- Turns a robot's wheel axle; driven by a pinion of 24 teeth, module 1.25, 20° pressure angle, 55 mm away.
- Speeds: pinion 200 rpm, axle 75 rpm, both directions.
- Datum: the face of the inner spacer, z along the axle.
- Spacers, 17 mm across, hold this part at z = 0 and z = 11.
- Axle: 12 mm, with a round-ended key 4 mm wide and 10 mm long that stands 1.5 mm proud, centred at z = 5.5.
- Pinion teeth: z = 2.5 to 12. Below them is the pinion's 20 mm hub.
- Room: a greased case of 43.5 mm radius, from z = -3 to 14.
- Torque on the axle: 3.8 N m rated, 8 N m at the current limit.
- Yearly need: 80.

A reduction from 200 to 75 rpm with 24 pinion teeth needs 64 teeth here: an 80 mm pitch circle and 82.5 mm over the tips, which leaves 2.25 mm to the case.

At 8 N m the tooth force is 8 / 0.04 = 200 N, so 8 mm of face is ample in C45. The key is loaded more: 8 / 0.006 = 1,330 N on its 6 mm of straight length and 1.5 mm of height gives 148 MPa. Steel carries that without a longer hub.

The 30 mm hub fills the 11 mm between the spacers. The rim sits at its outer end, from z = 3 to 11, within the pinion's teeth. The teeth are thinned by 0.1 mm for backlash.

Hub, rim and bore are turned in one chucking, so the teeth can run true to the bore. The keyway is then broached, 1.8 mm deep to clear the key's top, and the teeth are hobbed.

The part in FreeCAD (millimetres):

```python
"""Wheel gear."""

import math
import FreeCAD as App
import Part
from FreeCAD import Vector

MODULE = 1.25
GEAR_TEETH = 64
PRESSURE_ANGLE = 20
BACKLASH = 0.1
AXLE_D = 12
GEAR_HUB_D, GEAR_L, GEAR_FACE = 30, 11, 8
KEY_W = 4
KEY_HUB = 1.8
LEAD_IN = 0.5  # of the bore, at z = 0


def sin(degrees):
    return math.sin(math.radians(degrees))


def cos(degrees):
    return math.cos(math.radians(degrees))


def tan(degrees):
    return math.tan(math.radians(degrees))


def polar(radius, degrees):
    return Vector(radius * cos(degrees), radius * sin(degrees), 0)


def spur(teeth):
    """Involute outline with a tooth on +x."""
    pitch = MODULE * teeth / 2
    base, tip, root = pitch * cos(PRESSURE_ANGLE), pitch + MODULE, pitch - 1.25 * MODULE

    def half(radius):
        roll = math.acos(min(base / radius, 1))
        return math.degrees((math.pi * MODULE / 2 - BACKLASH) / 2 / pitch + tan(PRESSURE_ANGLE) - math.tan(roll) + roll) - PRESSURE_ANGLE

    start = max(base, pitch - MODULE)
    flank = [(r, half(r)) for r in (start, (start + tip) / 2, tip)]
    foot = flank[0][1] + math.degrees(0.12 * MODULE / root)
    edges = []
    for k in range(teeth):
        turn, step = 360 * k / teeth, 360 / teeth
        rising = [polar(r, turn - a) for r, a in flank]
        falling = [polar(r, turn + a) for r, a in reversed(flank)]
        root_start, root_end = polar(root, turn + foot), polar(root, turn + step - foot)
        edges += [
            Part.LineSegment(polar(root, turn - foot), rising[0]).toShape(),
            Part.Arc(*rising).toShape(),
            Part.LineSegment(rising[-1], falling[0]).toShape(),
            Part.Arc(*falling).toShape(),
            Part.LineSegment(falling[-1], root_start).toShape(),
            Part.LineSegment(root_start, root_end).toShape(),
        ]
    return Part.Face(Part.Wire(edges))


def lead_in(bore):
    return Part.makeCone(bore / 2 + LEAD_IN, bore / 2 - LEAD_IN, 2 * LEAD_IN)


def keyed_bore(length):
    bore = Part.makeCylinder(AXLE_D / 2 + 0.01, length)
    key = Part.makeBox(AXLE_D / 2 + KEY_HUB, KEY_W, length, Vector(0, -KEY_W / 2, 0))
    return bore.fuse(key)


rim = spur(GEAR_TEETH).extrude(Vector(0, 0, GEAR_FACE))
rim.translate(Vector(0, 0, GEAR_L - GEAR_FACE))
gear = rim.fuse(Part.makeCylinder(GEAR_HUB_D / 2, GEAR_L)).removeSplitter()
gear = gear.cut(keyed_bore(GEAR_L)).cut(lead_in(AXLE_D))

result = gear.removeSplitter()
Part.show(result)
```
